A 150 kg spraying drone stands on two skids. This is the left one, with a front and a rear leg that lean 9° outward in one plane.

Positions are in that plane: x forward from mid-length, y up from the axis of the ground run.
- Each leg ends in a socket of 30.5 mm bore. The brace fittings and then the sockets are slipped onto the legs before the sockets are bolted to the frame. The socket floors are at x = ±309, y = 540, and the legs spread 16° from upright toward the ground.
- An M5 bolt crosses each socket at x = ±319, y = 506, fore and aft, square to the leg. It has no sideways slant on the drone, so its end away from mid-length points 2.5° outboard of the skid's plane.
- A brace fitting of 30.5 mm bore sits on each leg, with an M5 bolt the same way: front x = 368, y = 334; rear x = -390, y = 260.
- A hard landing puts 750 N on each end of the skid.
- It must stand steadily on rough ground, in wet and fertiliser.
- 1,000 a year.

Both legs and the ground run can be one piece, so I bend a single 6061 tube, 30 × 2 mm, which slides into the 30.5 mm bores. It is bent in the T4 temper and aged to T6 afterwards; annealed tube would stay soft, because ageing alone does not harden it. Every bend has the same 60 mm centre-line radius, twice the diameter, so one tool does them all.

A straight ground run would rock on any stone under its middle. I lift the middle by 105 mm in the skid's plane, which leaves a short flat foot near each leg.

The worst bending is at the outer bend. 750 N at the inner end of the flat acts 121 mm from it: 91 N·m on a section modulus of 1,155 mm³ is 79 MPa, well under the yield of the aged tube.

The four 5.5 mm cross holes are drilled in a jig after bending, because bending would shift them. Powder coating keeps fertiliser off the outside, but it does not reach the bore. Liquid seeps in round the brace bolts, and in closed feet it could stand over 100 mm deep before it ran over the raised middle. So each foot has a 5 mm drain in its underside at x = ±354, the middle of the flat, drilled before coating. It points straight down on the drone, 9° inboard of the skid's plane, where the bore is lowest. The hard landing bends the foot little there: 750 N at 30.5 mm is 23 N·m, or 20 MPa, and three times that at the hole's edge is still less than the 79 MPa in the bend.

The part in OpenSCAD (millimetres):

```openscad
// Skid left.

$fn = 96;
eps = 0.1;

BLOCK_BOTTOM = 560;
SKID_D = 30;
SKID_WALL = 2;
SKID_BEND = 60;
LEG_SPLAY = 9;
LEG_RAKE = 16;
LEG_TOP_X = 306;
FOOT_X = 298;
NOTCH_X = 197;
NOTCH_H = 105;
DRAIN_X = 354;  // in the middle of each foot's flat
DRAIN_D = 5;
SOCKET_FLOOR = 12;
SOCKET_BOLT = 48;
BRACE_Z = [345, 272];  // at the +x leg, at the -x leg
CLEAR = 5.5;  // M5
LEAD = 1.5;  // how far a drill starts outside the tube
BEND_STEP = 2;  // degrees
BOTH = [1, -1];

// The skid lies in its xy plane.
LEG_TOP_H = (BLOCK_BOTTOM - SKID_D / 2) / cos(LEG_SPLAY);

// A point of the leg's centre line in the skid's plane, so far under the frame.
function leg_at(down) =
    [LEG_TOP_X + down * sin(LEG_RAKE), LEG_TOP_H - down * cos(LEG_RAKE)];

function tee_down(end) =
    (BLOCK_BOTTOM - BRACE_Z[end > 0 ? 0 : 1]) / cos(LEG_SPLAY) / cos(LEG_RAKE);

// The corners of the centre line, with both ends lengthened by over.
function skid_path(over = 0) =
    let (half = [
        leg_at(SOCKET_FLOOR - over),
        leg_at(LEG_TOP_H / cos(LEG_RAKE)),
        [FOOT_X, 0],
        [NOTCH_X, NOTCH_H]
    ])
    concat(half, [for (i = [3:-1:0]) [-half[i][0], half[i][1]]]);

function heading(a, b) = atan2(b[1] - a[1], b[0] - a[0]);

// Stations [x, y, heading] round the corner b.
function bend(a, b, c, radius) =
    let (
        h = heading(a, b),
        change = heading(b, c) - h,
        turn = atan2(sin(change), cos(change)),
        s = sign(turn),
        start = b - radius * tan(abs(turn) / 2) * [cos(h), sin(h)],
        centre = start + s * radius * [-sin(h), cos(h)],
        steps = ceil(abs(turn) / BEND_STEP)
    )
    [for (i = [0:steps])
        let (t = h + turn * i / steps)
        [centre[0] + s * radius * sin(t), centre[1] - s * radius * cos(t), t]];

function stations(p, radius) =
    let (last = len(p) - 1)
    concat(
        [[p[0][0], p[0][1], heading(p[0], p[1])]],
        [for (i = [1:last - 1]) each bend(p[i - 1], p[i], p[i + 1], radius)],
        [[p[last][0], p[last][1], heading(p[last - 1], p[last])]]
    );

// A round bar along a path in the xy plane.
module bent_bar(path, r) {
    rings = stations(path, SKID_BEND);
    n = $fn;
    m = len(rings);
    points = [for (q = rings, j = [0:n - 1])
        let (a = 360 * j / n)
        [q[0] - r * cos(a) * sin(q[2]), q[1] + r * cos(a) * cos(q[2]), r * sin(a)]];
    sides = [for (i = [0:m - 2], j = [0:n - 1])
        let (k = (j + 1) % n)
        [i * n + j, (i + 1) * n + j, (i + 1) * n + k, i * n + k]];
    polyhedron(
        points = points,
        faces = concat(
            [[for (j = [0:n - 1]) j]],
            sides,
            [[for (j = [n - 1:-1:0]) (m - 1) * n + j]]
        ),
        convexity = 10
    );
}

// A bolt hole across the leg, square to the drone's y axis.
module bolt_hole(down) {
    twist = atan(tan(LEG_SPLAY) * sin(LEG_RAKE));
    translate(leg_at(down))
        rotate([0, 90 + twist, LEG_RAKE])
            cylinder(d = CLEAR, h = SKID_D + 2 * LEAD, center = true);
}

// Drilled along the drone's upright, through the lower wall only.
module drain() {
    translate([DRAIN_X, 0, 0])
        rotate([-90 - LEG_SPLAY, 0, 0])
            translate([0, 0, -SKID_D / 2 - LEAD])
                cylinder(d = DRAIN_D, h = LEAD + SKID_WALL + 1);
}

module skid_holes() {
    for (end = BOTH)
        mirror([end < 0 ? 1 : 0, 0, 0]) {
            bolt_hole(SOCKET_BOLT);
            bolt_hole(tee_down(end));
            drain();
        }
}

difference() {
    bent_bar(skid_path(), SKID_D / 2);
    bent_bar(skid_path(eps), SKID_D / 2 - SKID_WALL);
    skid_holes();
}
```
